Oil reaches a machine through a hose coupler near the floor and must turn upward into a shut-off valve. Design the line between them.

- Datum: the valve's lower mouth, which faces down. Its socket takes 16 mm tube, 14 mm deep, sealed by a cutting ring.
- The coupler's axis is level and lies 48 mm below the datum. Its mouth is 56 mm out from the valve's axis and faces it. Its socket is the same as the valve's.
- A steel floor plate lies 83 mm below the datum.
- Pressure is up to 210 bar, and flow up to 18 l/min.
- Hoses are plugged in and pulled off at the coupler by hand.
- The hall is damp at times. 20 machines a year, one line in each.

Both ends take 16 mm tube, so a single bent tube avoids an elbow fitting and two more joints that could leak. I use seamless hydraulic tube with a 2 mm wall, zinc-plated against damp. At 210 bar the wall carries 21 x 16 / (2 x 2) = 84 MPa, modest for S355. Through the 12 mm bore, 18 l/min flows at 2.7 m/s.

The legs are 80 mm down and 80 mm out, measured on the centreline, with 14 mm of each in its socket. The bend has a centreline radius of 35 mm. A cutting ring seals only on straight, round tube, and this radius leaves 45 mm straight at both ends, where makers of such unions usually ask for 40 mm or so. With the mouths where the brief puts them, the legs would be 62 and 70 mm, and leave 27 mm straight at the valve and 35 mm at the coupler. That is 13 and 5 mm too little, and won't do at 210 bar, beside hands that plug in hoses. A tighter bend is no cure: 40 mm straight at the valve would leave it a radius of 22 mm, under 1.4 diameters, where such tube flattens or kinks on ordinary benders. So I ask the valve's designer to move the valve up 18 mm, which takes as much off the pipe above it, and the coupler's designer to move the coupler out 10 mm at the same height. The coupler's axis then lies 66 mm below the valve's mouth, and its own mouth 66 mm out from the valve's axis. The tube fits only once both have moved. The joints are still to be tested with the chosen unions. A much larger radius would run the bend into the valve's nut.

The tube's underside stays 27 mm above the floor plate.

The model, in CadQuery:

```python
"""Pressure elbow. Origin at the tube's upper end, in the valve's socket, 14 mm above its mouth. It runs down, and then out to -y."""

import cadquery as cq

PIPE_D = 16
PIPE_WALL = 2
PIPE_R = 35
PIPE_Z = 60
PIPE_OUT = 80  # the coupler sits 10 mm further out, for 45 mm of straight tube
PIPE_GRIP = 14
BALL_VALVE_Z, BALL_VALVE_L = 168, 84  # the valve sits 18 mm higher, for the same
ELBOW_DROP = BALL_VALVE_Z - BALL_VALVE_L / 2 + PIPE_GRIP - PIPE_Z
drop = ELBOW_DROP

path = (
    cq.Workplane("YZ")
    .moveTo(0, 0)
    .lineTo(0, -drop + PIPE_R)
    .tangentArcPoint((-PIPE_R, -drop), relative=False)
    .lineTo(-PIPE_OUT, -drop)
)

tube = (
    cq.Workplane("XY")
    .circle(PIPE_D / 2)
    .circle(PIPE_D / 2 - PIPE_WALL)
    .sweep(path)
)

result = tube
```
